Design the base that carries the 55 kg centrifuge. In mm: x from mid-width, y rearward from mid-depth, z from the bench.

Feet: M5 at (±198, −214/215), under z 15.
Round the rotor axis (0, 13), anticlockwise from +x: guard-ring tabs 19×4 at radius 183 (90/210/330°), M8 motor mounts at 78 (30/150/270°), M6 posts at 108 (0/120/240°), 92 exhaust fan, bore 88, at 120 (210°), screws 82.5 apart.
M5 from below: lock plate (0/±150, −214), housing (±221, −160/−10), spring stand (−221, 62/84).
Rear face y 248.5, in (x, z): C14 inlet 27×47 (−165, 70), M3 40 apart; supply M3 (−110±27.5, 175); inverter M4 (115±65, 170±45); M4 earth studs (−120/−90/−60, 55); housing M5 (±221, 50/205).
Lid hinges, 56 wide, axis y 250: M5 at (±140/±180, 229), under the deck, z 273.5.

The gas spring lifts the lid with 315 N at x −207. Housing inside: 467 wide. 2,000 a year.

One 5 mm sheet of S235, laser-cut and bent twice, makes the floor, the rear wall and a lip under the deck. The hinge screws thread into that lip, so the lid hangs on the chassis and not on the housing.

The spring sits outside the hinges, so the nearer one takes up to 315 × 367 / 320 = 361 N of its push. The hinge's axis is 21 mm behind its screws, which bends the lip there: 6 × 361 × 21 / ((56 − 10) × 5²) = 40 MPa.

The thickness also gives M5 six turns of thread, so feet, hinges and the housing's rear screws need no nuts. What is screwed onto the floor gets clearance holes instead.

The guard ring's tabs drop into 21 × 5 mm slots, which place it before welding. Powder coating follows the weld. Under the fan, eight 6 mm slots, 5 mm apart, follow its 88 mm bore. At 462 mm wide, the sheet leaves 2.5 mm to the housing on each side.

CAD program (build123d, mm):

```python
"""Chassis."""

from math import cos, radians, sin, sqrt
from build123d import *

WIDTH = 470
REAR = 250
DECK = 275
FOOT_H, CHASSIS_T, SKIN_T = 15, 5, 1.5
FLOOR, SIDE = FOOT_H + CHASSIS_T, WIDTH / 2
SEAM = -240  # where fascia and housing meet
INNER = SIDE - 4  # half width of what stands inside the housing
BACK = REAR - SKIN_T  # outer face of the chassis' rear wall
AXIS_Y = 13
FEET = [(x, y) for x in (-198, 198) for y in (-214, 215)]
LIP_SCREWS = [(x, y) for x in (-221, 221) for y in (-160, -10)]
REAR_SCREWS = [(x, z) for x in (-221, 221) for z in (50, 205)]
M5_HOLE = 5.5
M6_HOLE = 6.6
GUARD_R = 181
GUARD_T = 4
GUARD_TABS, GUARD_TAB = (90, 210, 330), (6, 4.5)  # degrees wide and deep; they set the ring in the floor
MOUNTS = [Pos(0, AXIS_Y) * Rot(0, 0, a) * Pos(78, 0) for a in (30, 150, 270)]
BUMP_ANGLES = (0, 120, 240)
POST_R = 108
POSTS = [Rot(0, 0, a) * Pos(POST_R, 0) for a in BUMP_ANGLES]
FAN_PITCH = 82.5
FAN_BORE = 88
GRILLE = (6, 11, 8)
FAN = Pos(0, AXIS_Y, FLOOR) * Rot(0, 0, 210) * Pos(120, 0)
FAN_SCREWS = [(i * FAN_PITCH / 2, k * FAN_PITCH / 2) for i in (-1, 1) for k in (-1, 1)]
LID_OPEN = 62
LID_GAP = 14
LID_Z, HINGE_Z = DECK + LID_GAP, DECK + LID_GAP / 2
HINGE_X = 160
LEAF_HOLE_Y = -21
DECK_LEAF_HOLES = (-20, 20)
STRUT_X = -207
STRUT_L = 285
STRUT_LEAN = 27
STRUT_EYE_T = 10
LUG_X = STRUT_X + STRUT_EYE_T / 2 + 0.2
LUG_Y = 169
LUG_DROP = 18
STAND_SCREWS = [(-19, -11), (-19, 11)]
LID_SHUT = Pos(0, 0, LID_Z)
LID = Pos(0, REAR, HINGE_Z) * Rot(-LID_OPEN, 0, 0) * Pos(0, -REAR, -HINGE_Z) * LID_SHUT
STRUT_TOP = (LID * Pos(STRUT_X, LUG_Y, -LUG_DROP)).position
STRUT_WAY = Vector(0, sin(radians(STRUT_LEAN)), cos(radians(STRUT_LEAN)))
STRUT_FOOT = STRUT_TOP - STRUT_WAY * STRUT_L
LOCK_SCREWS = [(x, -214) for x in (-150, 0, 150)]
INLET_AT, SUPPLY_AT, INVERTER_AT = (-165, 70), (-110, 175), (115, 170)
EARTH_STUDS = [(x, 55) for x in (-120, -90, -60)]
INLET_SCREWS = [(INLET_AT[0] + x, INLET_AT[1]) for x in (-20, 20)]
SUPPLY_HOLES, INVERTER_HOLES = [(-27.5, 0), (27.5, 0)], [(x, z) for x in (-65, 65) for z in (-45, 45)]


def folded(plane, corners, t, width):
    """Sheet bent square at an inside radius of t; corners are the outside, anticlockwise."""
    outside = [Vector(p) for p in corners]
    left = [Vector(0, 0, t).cross((b - a).normalized()) for a, b in zip(outside, outside[1:])]
    inside = [p + a + b for p, a, b in zip(outside, [Vector()] + left, left + [Vector()])]
    with BuildPart() as sheet:
        with BuildSketch(plane) as section:
            Polygon(*outside, *inside[::-1], align=None)
            for points, radius in ((inside, t), (outside, 2 * t)):
                fillet([section.vertices().sort_by_distance(p)[0] for p in points[1:-1]], radius)
        extrude(amount=width / 2, both=True, dir=plane.z_dir)
    return sheet.part


def holes(plane, points, d, depth=6):
    with Locations(plane), Locations(*points):
        Cylinder(d / 2, 2 * depth, mode=Mode.SUBTRACT)


def shifted(points, by):
    return [(x + by[0], y + by[1]) for x, y in points]


WALL = Plane.XZ.offset(-BACK)

with BuildPart() as chassis:
    add(folded(Plane.YZ, [(SEAM + 2, FOOT_H), (BACK, FOOT_H), (BACK, DECK - SKIN_T), (REAR - 36, DECK - SKIN_T)], CHASSIS_T, 2 * INNER))
    base = Plane.XY.offset(FOOT_H)
    holes(base, FEET, 5)
    holes(base, LIP_SCREWS + LOCK_SCREWS + shifted(STAND_SCREWS, (LUG_X, STRUT_FOOT.Y)), 6)
    holes(base, MOUNTS, 9)
    holes(base, [Pos(0, AXIS_Y) * p for p in POSTS], M6_HOLE)
    holes(Plane(FAN), FAN_SCREWS, M5_HOLE)
    wide, pitch, count = GRILLE
    for y in [(k - (count - 1) / 2) * pitch for k in range(count)]:
        with BuildSketch(Plane(FAN)), Locations((0, y)):
            SlotOverall(round(sqrt(FAN_BORE**2 - 4 * y**2)), wide)
        extrude(amount=-CHASSIS_T, mode=Mode.SUBTRACT)
    with BuildSketch(base), Locations(*[Pos(0, AXIS_Y) * Rot(0, 0, a) * Pos(GUARD_R + GUARD_T / 2, 0) for a in GUARD_TABS]):
        Rectangle(GUARD_T + 1, radians(GUARD_TAB[0]) * GUARD_R + 2)
    extrude(amount=CHASSIS_T, mode=Mode.SUBTRACT)
    holes(Plane.XY.offset(DECK - SKIN_T), [(s * HINGE_X + x, REAR + LEAF_HOLE_Y) for s in (-1, 1) for x in DECK_LEAF_HOLES], 5)
    holes(WALL, REAR_SCREWS, 5)
    holes(WALL, INLET_SCREWS, 3)
    holes(WALL, EARTH_STUDS, 4)
    holes(WALL, shifted(SUPPLY_HOLES, SUPPLY_AT), 3.5)
    holes(WALL, shifted(INVERTER_HOLES, INVERTER_AT), 4.5)
    with BuildSketch(WALL), Locations(INLET_AT):
        RectangleRounded(27.5, 47.5, 2)  # for an IEC 60320 C14 inlet
    extrude(amount=CHASSIS_T, mode=Mode.SUBTRACT)

result = chassis.part
```
